Each lift arm of our slope carrier swings on a fixed pin, and its hub needs a pair of bearings, one put in from each end. You design the bearing.

The pin is hardened and ground, 38 mm in diameter. The hub is 41.3 mm long with a reamed bore of 41.98 mm. It swings between two steel faces 50 mm apart, the post on one side and the pin's 51 mm head on the other. Grease comes out of the pin halfway along the hub.

A 500 kg implement loads each hub with up to 18 kN radially. On a 50° bank it also pushes the arm sideways with 3.8 kN and tries to tilt the hub on its pin with about 0.5 kNm. Movement is slow, through 39°, in dust and wet. 480 a year.

Slow swinging under load with dirty grease suits phosphor bronze on a hardened pin. The bush is turned from bar, with seat and bore in one holding so that they run true to each other.

A 20 mm sleeve goes into the hub, and a 4 mm collar of 52 mm diameter stays outside. Two bushes leave a gap of 1.3 mm in the middle, where the grease spreads round the pin. With collars the hub measures 49.3 mm, so it has 0.7 mm of end play. The collars take the sideways push at about 4 MPa.

The radial load gives 9 kN / (38 × 24 mm) = 10 MPa a bush. Tilting adds pressure at the edges; I estimate 32 MPa from it, so up to 42 MPa there in all, to be tested. The seat is 42.06 mm, a press fit of 0.08 mm. The bore is turned to 38.16 mm, because pressing closes it to about 0.1 mm of play. A chamfer on the sleeve's end starts it straight.

The part in OpenSCAD (millimetres):

```openscad
// Pivot bush
//
// One from each end of the arm's hub, and the grease goes round between the two; the press closes the bore to 0.1 of play.
// The pair is 49 long, and the side load of 500 kg on a bank of 50 degrees adds an estimated 32 MPa at its edges.

$fn = 180;

PIVOT_PIN = [38, 50, 34, 37];  // the arm's pin: journal and its length, seat in the post and its length
PIVOT_BUSH_L = 20;
COLLAR_L = 4;
ROD_BEARING = [42, 16, 20];
ARM_SEAT = ROD_BEARING[0] - 0.02;  // M7; one reamer serves these bushes, ISO 4379 38 x 42, and the lift cylinder's rod bearing in the same arm

module pivot_bush() {
    bore = PIVOT_PIN[0] / 2 + 0.08;
    seat = ARM_SEAT / 2 + 0.04;
    length = PIVOT_BUSH_L;
    collar = PIVOT_PIN[0] / 2 + 7;

    rotate_extrude()
        polygon([
            [bore, -COLLAR_L],
            [collar, -COLLAR_L],
            [collar, 0],
            [seat, 0],
            [seat, length - 1],
            [seat - 0.6, length],
            [bore + 0.5, length],
            [bore, length - 0.5]
        ]);
}

pivot_bush();
```
